Where a crawler's track presses on a pipe wall, the straight run of its nylon-faced toothed belt needs backing, with up to 2.2 kN on one run at 4.4 m/min and no lubricant. The backing lies on a flat aluminium case face, 52 mm wide and reaching from y = −127 to 130 mm, with M3 threads on its centre line at y = −104, 0 and 110; the belt's smooth middle passes 3.1 mm above that face, and its rows of teeth begin 16.5 mm either side of the centre line. At y = 130 mm an aluminium gear case adjoins the face and stands 1.6 mm higher. Sixty are needed a year, for use at −10 to 50 °C; the drive's heat can bring the belt to 80 °C.

This is a dry sliding face, so the material comes first. Acetal slides on nylon without grease and wears before the belt does. The pressure is low: 2,200 N over 32 × 250 mm is 0.28 MPa.

I mill it from 3 mm sheet, which leaves 0.1 mm under the unloaded belt. The width of 32 mm keeps it 0.5 mm clear of the teeth on each side, and it uses the full length of the case but for 1 mm. Its flat top backs 250 mm of the 330 mm between the pulleys' axes; the last 41 mm at one end and 39 mm at the other run free. The corners are rounded by 2 mm. Square top edges at the ends would scrape the nylon where the wall presses the free belt in beside them, so each end has a lead-in 3 mm long and 1 mm deep.

Three countersunk M3 screws hold it. Their heads sit 0.5 mm below the surface, so that much can wear away before steel meets the belt. After that the skid is replaced.

The skid needs room to grow. Acetal expands by about 0.11 mm per metre and kelvin, aluminium by 0.023, so from 20 to 80 °C the skid outgrows the case by 0.57 mm between the middle screw and the one at y = 110 mm. In round countersinks the heads would hold it fast there, and it could bow up through the 0.1 mm gap and rub the unloaded belt. So only the middle screw fixes it. The two outer holes and their countersinks are slots, 2 mm longer along y than they are wide, with their screws only lightly tightened and held by thread lock. An end at y = 130 mm would butt against the gear case and push on it with 0.68 mm of growth, so the skid stops 1 mm short, at y = 129 mm.

CAD program (build123d, mm):

```python
"""Belt skid. Backs the belt, between its two rows of teeth, where it presses on the wall."""

import math
from build123d import *

CLEAR = {3: 3.4, 4: 4.5, 5: 5.5, 6: 6.6, 8: 9.0}
SUNK_HEAD = 2.24  # ISO 10642, times the thread
LAND_HALF = 16
SKID_ENDS = (-127, 129)  # 1 mm short of the gear case, for the acetal's growth
SKID_LEAD_IN = (3, 1)  # length and depth, at both ends
SKID_SLOT = 2  # how much longer than wide the outer screws' holes are; these screws are only lightly tightened
SKID_SCREWS = ((0, -104), (0, 0), (0, 110))
SKID_SUNK = 0.5
WAYS = {"+X": (1, 0, 0), "-X": (-1, 0, 0), "+Y": (0, 1, 0), "-Y": (0, -1, 0), "+Z": (0, 0, 1), "-Z": (0, 0, -1)}


def across(axis, level):
    return {"X": Plane.YZ.offset(level), "Y": Plane.XZ.offset(-level), "Z": Plane.XY.offset(level)}[axis]


def at(point, z="+Z", x=None):
    """A place whose own z and x point the given ways."""
    z = Vector(WAYS.get(z, z))
    x = Vector(WAYS.get(x, x)) if x else Vector(0, 1, 0) if abs(z.Y) < 1e-9 and abs(z.X) > 1e-9 else Vector(1, 0, 0) if abs(z.X) < 1e-9 else Vector(0, 0, 1)
    return Plane(point, x, z).location


def on(face, level, points):
    """Places on the face that looks the given way, with z out of it."""
    return [at(across(face[1], level).from_local_coords(tuple(p[:2])), face) for p in points]


def outline(corners):
    """A polygon; a third number rounds its corner."""
    runs = []
    for before, corner, after in zip([corners[-1], *corners], corners, [*corners[1:], corners[0]]):
        p = Vector(*corner[:2])
        if len(corner) < 3:
            runs.append((p,))
            continue
        a, b = (Vector(*before[:2]) - p).normalized(), (Vector(*after[:2]) - p).normalized()
        half, radius = math.acos(a.dot(b)) / 2, corner[2]
        runs.append((p + a * (radius / math.tan(half)), p + (a + b).normalized() * (radius / math.sin(half) - radius), p + b * (radius / math.tan(half))))
    edges = [Edge.make_three_point_arc(*run) for run in runs if len(run) == 3]
    edges += [Edge.make_line(a[-1], b[0]) for a, b in zip(runs, [*runs[1:], runs[0]]) if (a[-1] - b[0]).length > 1e-6]
    return Face(Wire(edges))


def rectangle(u0, u1, v0, v1, radius=0):
    return outline([(u, v, radius) if radius else (u, v) for u, v in ((u0, v0), (u1, v0), (u1, v1), (u0, v1))])


def pad(axis, start, end, sketch, mode=Mode.ADD):
    """Extrudes a sketch between two levels of an axis."""
    extrude([face.moved(across(axis, min(start, end)).location) for face in sketch.faces()], abs(end - start), dir=WAYS["+" + axis], mode=mode)


def section(corners):
    """Half of a round piece as (radius, z); a third number chamfers its corner."""
    points = []
    for before, corner, after in zip([corners[-1], *corners], corners, [*corners[1:], corners[0]]):
        p = Vector(corner[0], 0, corner[1])
        points += [p + (Vector(q[0], 0, q[1]) - p).normalized() * corner[2] for q in (before, after)] if len(corner) > 2 else [p]
    return Face(Wire.make_polygon(points))


def bore(places, *corners):
    """Holes of one section, which runs from z = 0 down into the face."""
    tool = Solid.revolve(section([(0, 0), *corners]), 360, Axis.Z)
    add([tool.moved(place) for place in places], mode=Mode.SUBTRACT)


def countersink(places, size, depth, below=0):
    head, r = SUNK_HEAD * size / 2 + below, CLEAR[size] / 2
    bore(places, (head, 0), (r, r - head), (r, -depth), (0, -depth))


def countersunk_slot(point, size, top, longer, below=0):
    """A countersunk hole drawn out along y, from z = 0 to the top."""
    head, r = SUNK_HEAD * size / 2 + below, CLEAR[size] / 2
    x, y = point
    shape = lambda half: rectangle(x - half, x + half, y - longer / 2 - half, y + longer / 2 + half, half)
    pad("Z", 0, top, shape(r), Mode.SUBTRACT)
    loft([across("Z", top + r - head) * shape(r), across("Z", top) * shape(head)], ruled=True, mode=Mode.SUBTRACT)


with BuildPart() as part:
    pad("Z", 0, 3, rectangle(-LAND_HALF, LAND_HALF, *SKID_ENDS, 2))
    long, deep = SKID_LEAD_IN
    for end, s in zip(SKID_ENDS, (-1, 1)):  # the cutting wedge runs on past the end and the sides
        pad("X", -LAND_HALF - 1, LAND_HALF + 1, outline([(end - s * long, 3), (end + s * long, 3), (end + s * long, 3 - 2 * deep)]), Mode.SUBTRACT)
    countersink(on("+Z", 3, SKID_SCREWS[1:2]), 3, 3, below=SKID_SUNK)  # the middle screw fixes the skid
    for point in SKID_SCREWS[::2]:
        countersunk_slot(point, 3, 3, SKID_SLOT, below=SKID_SUNK)

result = part.part
```
